Behind the clear front film of a control panel we need a layer that bonds it down and hides what lies beneath, yet lets the displays shine through. The product is wiped with ethanol, so no edge may lift. We need 3,000 a year.

Datum: centre of the panel's recess, y up; mm. The recess is 202.8×66.8 and 0.2 deep; the front film takes 0.125 of that and must end flush.
- Displays, 50.3×19, in housing openings 51.1×19.8, at (−54, 13) and (5, 13).
- Lamps, 3 mm, in 4 mm holes, at (−85, 18) and (−85, 8.5).
- Keys, 3.5 mm buttons that end 0.2 below the recess's floor, each in a dish 22 across and 1 deep, pressed through the film, at (−54, −13.5) and (5, −13.5).
- A raised ring, 12 across, round the knob's shaft at (76, −13.5).

A red filter, 124×24, lies in front of displays and lamps, its face level with the recess's floor, centred at (−29, 13), and has to be held as well.

The recess leaves 0.075 mm, so this is a film: white, opaque polyester with adhesive on both faces. It bonds the front film to the housing and holds the filter too.

One stroke of a steel-rule die cuts outline and openings together, so they stay in register. The outline is 202×66 with 2 mm corners, 0.4 clear of the recess a side.

The windows are 50×19, smaller than the housing's openings, so the film hides their edges. The lamp holes are 3.3, for the same reason. The window corners are rounded to 3 mm. The narrowest web, between a lamp and a window, is 4.3 mm and doesn't tear when the film is peeled.

Over the keys the film is left whole, which hides the switches. Left bare there, its rear adhesive would lie only 0.2 mm above the buttons: a press could stick it to the button or the dish and hold the key down. So a dot of plain polyester film, 20 across and 0.025 thick, covers the rear adhesive at each key, laid on before the liner. It hangs in the dish, 0.175 mm above the button. It ends 1 mm inside the dish's edge, so it stays off the recess's floor even if the film is laid hard into a corner, 0.57 mm off centre. The hole for the ring is 13, half a millimetre clear, so adhesive reaches close to the place where liquid collects.

The model, in build123d:

```python
"""Overlay backing. The opaque adhesive layer behind the face.

y = 0 lies 37 mm above the centre of the panel's recess.
"""

from build123d import *

OVERLAY_W, OVERLAY_L, OVERLAY_Y, OVERLAY_R = 202, 66, -37, 2
BACKING_T = 0.075
DISPLAY_X, DISPLAY_Y, WINDOW_W, WINDOW_L, WINDOW_R = (-54, 5), -24, 50, 19, 3
WINDOWS = [(x, DISPLAY_Y) for x in DISPLAY_X]
LAMPS, LAMP_HOLE = [(-85, -19), (-85, -28.5)], 3.3
KEY_Y = -50.5
KEYS = [(x, KEY_Y) for x in DISPLAY_X]
MASK_D, MASK_T = 20, 0.025  # dots that keep the rear adhesive off the keys
KNOB_AT = (76, KEY_Y)
DAM_HOLE = 13


def panel_film(thickness):
    """One layer of the overlay, with a hole round the knob's dam."""
    with BuildPart() as film:
        with BuildSketch():
            with Locations((0, OVERLAY_Y)):
                RectangleRounded(OVERLAY_W, OVERLAY_L, OVERLAY_R)
            with Locations(KNOB_AT):
                Circle(DAM_HOLE / 2, mode=Mode.SUBTRACT)
        extrude(amount=thickness)
    return film.part


with BuildPart() as backing:
    add(panel_film(BACKING_T))
    with BuildSketch():
        with Locations(*WINDOWS):
            RectangleRounded(WINDOW_W, WINDOW_L, WINDOW_R)
        with Locations(*LAMPS):
            Circle(LAMP_HOLE / 2)
    extrude(amount=BACKING_T, mode=Mode.SUBTRACT)
    with Locations(*KEYS):  # the rear face is z = 0; the masks hang below it, in the housing's dishes
        Cylinder(MASK_D / 2, MASK_T, align=(Align.CENTER, Align.CENTER, Align.MAX))

result = backing.part
```
